Each arm of a toy robot holds one loose 6 mm ball magnet in a pocket. Design the piece that shuts the pocket before the arm's own lid goes on.

From the pocket's mouth: the opening is 6.59 mm square and 7.5 mm deep, with 0.6 degrees of draft. Its two corners towards the shoulder are rounded by 2.84 mm, the other two by 1.54 mm. Above and below the pocket stand ABS walls 1 mm thick that end at the mouth. On the shoulder side and the side opposite, the arm's outer walls carry on past the mouth, close to the opening. The lid lies 4.4 mm beyond the mouth.

The ball needs 6.5 mm of depth. It will knock against your part in drops, and must stay put even if the lid is cracked off. Two per toy, 200,000 a year.

Only two of the four sides offer a wall end to weld to, and that fixes the form. The flange is 8.6 mm long, so it covers both 1 mm walls, but only 6.35 mm wide, so it drops between the arm's outer walls. Two separate beads, one for each wall, weld it down.

The plug below is 6.35 mm square and follows the pocket's rounded corners with 0.12 mm of play a side. The unequal corners also show which way round it goes. At 1 mm long it leaves the ball its 6.5 mm. A small chamfer helps it in.

With a 1 mm flange the cap stays well clear of the lid. It is moulded in ABS, which welds to the ABS walls.

The model, in OpenSCAD:

```openscad
// Arm cap. Its beads bear on the pocket's mouth at z = 0, and the plug points up, into the pocket; x runs from the arm's shoulder face.

$fn = 96;
eps = 0.01;

RIB = 1.0;
ROOT_R = 0.4;  // the roots of walls and bosses
FINE_DRAFT = 0.6;  // degrees, on the pocket and the arm's walls
PLAY = 0.12;  // a side, between plug and pocket
BEAD_W = 0.5;  // energy director: welding melts it flat, and the seam closes by its height
BEAD_TIP = 0.1;
BEAD_H = 0.25;
BEAD_SLOPE = atan((BEAD_W - BEAD_TIP) / 2 / BEAD_H);
LEAD_IN = 0.3;
BALL_D = 6;  // loose: it rolls over to suit its neighbour in the shoulder
CHAMBER_D = BALL_D + 0.5;
SEAT_R = 2.8;
CAP_T = 1.0;
PLUG_H = 1.0;
RIM = 1.0;
TRAY_WALL = RIM + 1.0;  // rim and ledge; the pockets begin behind it, so the ledge runs past them unbroken
ARM_MAGNET_Z = 10.5;  // behind the lid's face

// The magnet's room behind the side wall. It opens toward the lid.
deep = CHAMBER_D;
wide = CHAMBER_D;
front_r = SEAT_R;  // its corners at the wall
back_r = 1.5;
mouth_z = ARM_MAGNET_Z - wide / 2 - PLUG_H;

front_x = TRAY_WALL + ARM_MAGNET_Z * tan(FINE_DRAFT);
mouth_grown = (ARM_MAGNET_Z - mouth_z) * tan(FINE_DRAFT);

// the plug's ends, and the flange's width
front = front_x - mouth_grown + PLAY;
back = front_x + deep + mouth_grown - PLAY;
flange_w = wide + 2 * (mouth_grown + RIB);

// The pocket's mouth as a prism from height start to height end, grown by a spare at each end.
module mouth_prism(start, end, start_spare, end_spare) {
    hull()
        for (side = [-1, 1], corner = [[front_x + front_r, front_r],
                                       [front_x + deep - back_r, back_r]])
            translate([corner[0], side * (wide / 2 - corner[1]), start])
                cylinder(h = end - start,
                         r1 = corner[1] + mouth_grown + start_spare,
                         r2 = corner[1] + mouth_grown + end_spare);
}

module plug() {
    top = PLUG_H - BEAD_H;
    lead_in = LEAD_IN / 2;
    hull() {
        mouth_prism(-BEAD_H - eps, top - lead_in, -PLAY, -PLAY);
        mouth_prism(top - lead_in, top, -PLAY, -PLAY - lead_in);
    }
}

module flange() {
    r = back_r + ROOT_R;
    hull()
        for (x = [front + r, back - r], side = [-1, 1])
            translate([x, side * (flange_w / 2 - r), -BEAD_H - CAP_T])
                cylinder(h = CAP_T, r = r);
}

// half the bead's width at height z
function bead_half(z) = BEAD_TIP / 2 - z * tan(BEAD_SLOPE);

// An energy director that stands along the middle of the pocket's rib, on its two long sides.
module bead() {
    foot = -BEAD_H - eps;
    intersection() {
        difference() {
            mouth_prism(foot, 0, RIB / 2 + bead_half(foot), RIB / 2 + bead_half(0));
            mouth_prism(foot - eps, eps, RIB / 2 - bead_half(foot - eps), RIB / 2 - bead_half(eps));
        }
        translate([front + RIB / 2, -flange_w, -1])
            cube([back - front - 1.5 * RIB, 2 * flange_w, 2]);
    }
}

union() {
    plug();
    flange();
    bead();
}
```
